A transformer housing 42 mm deep has two slots right through its base, each 10 mm wide and 3 high at the mouths and slightly wider inside, with a floor 1.1 mm above the mounting surface. One of these parts travels hidden in each slot without rattling or falling out. For plate mounting the fitter pushes it out by about 16 mm at one face and fixes it with an M4 screw from above; it then has to hold the housing down against a 25 N pull. It works in dry indoor air, and 100,000 a year are wanted.

A flat strip would stand 1.1 mm off the plate once pulled out, so this one is cranked. Its tab drops onto the plate while its tongue stays on the slot's floor. The crank is 1.0 mm, a tenth less than the floor's height, so the screw draws the housing tight.

The strip is 1 mm spring steel, 9.8 mm wide and 41.6 long, and hides completely in the 42 mm slot. Stowed, it tilts on its crank, and a 1.7 mm hump near the tail grips the slot's roof by its spring. With a crest of 40°, which leaves the tail level with the tongue, it would not: hump, strip and tilt add up to 1.7 + 1 + 0.29 = 2.99 mm, and the slot is about 3.1 mm high at that place, so the foot would be some 0.1 mm loose and could rattle and slide out. The crest is therefore bent to 43°. That lowers the tail's end by 0.46 mm and leaves 0.16 mm from the tilt. The sum is then 1.7 + 1 + 0.46 + 0.16 = 3.32 mm, and the slot squeezes the hump by about 0.2 mm.

The tab has a 4.5 x 6.5 mm slot for the screw, about 10 mm from the housing's face. There 25 N x 10 mm on a section 5.3 wide and 1 thick gives some 280 MPa, well within the material. The bends are only 20° (43° at the crest) with a 4 mm radius, which suits hard strip in a progressive die. It is zinc plated and then baked.

The part in CadQuery (millimetres):

```python
"""Foot. Y from the end of the tab, whose underside is at z = 0, over the crank and along the tongue to its hump and tail."""

from math import copysign, cos, radians, sin
import cadquery as cq

PLAY = 0.1
DEPTH = 42
FOOT_W = 10
FOOT_Z = 1.1
FOOT_T, FOOT_CORNER = 1, 1
FOOT_L, FOOT_OUT, FOOT_TAIL, FOLD_ANGLE, FOLD_R = DEPTH - 0.5, 16, 2.5, 20, 4
EYE_Y, EYE_W, EYE_L = 6, 4.5, 6.5  # slot for an M4 screw, from the tab's end
CRANK = FOOT_Z - PLAY  # a tenth short, so that the screw draws the case tight
HUMP, HUMP_FREE = 1.7, 3  # wedges a stowed foot; degrees that its crest is bent further, which lowers the tail
SIN, COS = sin(radians(FOLD_ANGLE)), cos(radians(FOLD_ANGLE))
CRANK_FLAT, HUMP_FLAT = ((rise - (2 * FOLD_R + FOOT_T) * (1 - COS)) / SIN for rise in (CRANK, HUMP))
CRANK_RUN, HUMP_RUN = ((2 * FOLD_R + FOOT_T) * SIN + flat * COS for flat in (CRANK_FLAT, HUMP_FLAT))
TAB_L = FOOT_OUT - CRANK_RUN
FOLDS = [(FOLD_ANGLE, CRANK_FLAT), (-FOLD_ANGLE, FOOT_L - FOOT_OUT - 2 * HUMP_RUN - FOOT_TAIL),  # each bend and the flat after it
         (FOLD_ANGLE, HUMP_FLAT), (-2 * FOLD_ANGLE - HUMP_FREE, HUMP_FLAT), (FOLD_ANGLE, FOOT_TAIL)]

# start, middle and end of each bend, on the underside and on the top
under, top = [], []
y, z, heading = TAB_L, FOOT_T / 2, 0
for turn, flat in FOLDS:
    r = copysign(FOLD_R + FOOT_T / 2, turn)
    cy, cz = y - r * sin(radians(heading)), z + r * cos(radians(heading))
    angles = [radians(heading + turn * part) for part in (0, 0.5, 1)]
    for side, radius in ((under, r + FOOT_T / 2), (top, r - FOOT_T / 2)):
        side.append([(cy + radius * sin(a), cz - radius * cos(a)) for a in angles])
    heading += turn
    y = cy + r * sin(angles[-1]) + flat * cos(angles[-1])
    z = cz - r * cos(angles[-1]) + flat * sin(angles[-1])

profile = cq.Workplane("YZ").moveTo(0, 0)
for start, middle, end in under:
    profile = profile.lineTo(*start).threePointArc(middle, end)
profile = profile.lineTo(y, z - FOOT_T / 2).lineTo(y, z + FOOT_T / 2)
for start, middle, end in reversed(top):
    profile = profile.lineTo(*end).threePointArc(middle, start)
profile = profile.lineTo(0, FOOT_T).close()

eye = cq.Workplane("XY").center(0, EYE_Y).slot2D(EYE_L, EYE_W, 90).extrude(FOOT_T)

foot = (
    profile.extrude(FOOT_W / 2 - PLAY, both=True)
    .edges("|Z").fillet(FOOT_CORNER)
    .cut(eye)
)

result = foot
```
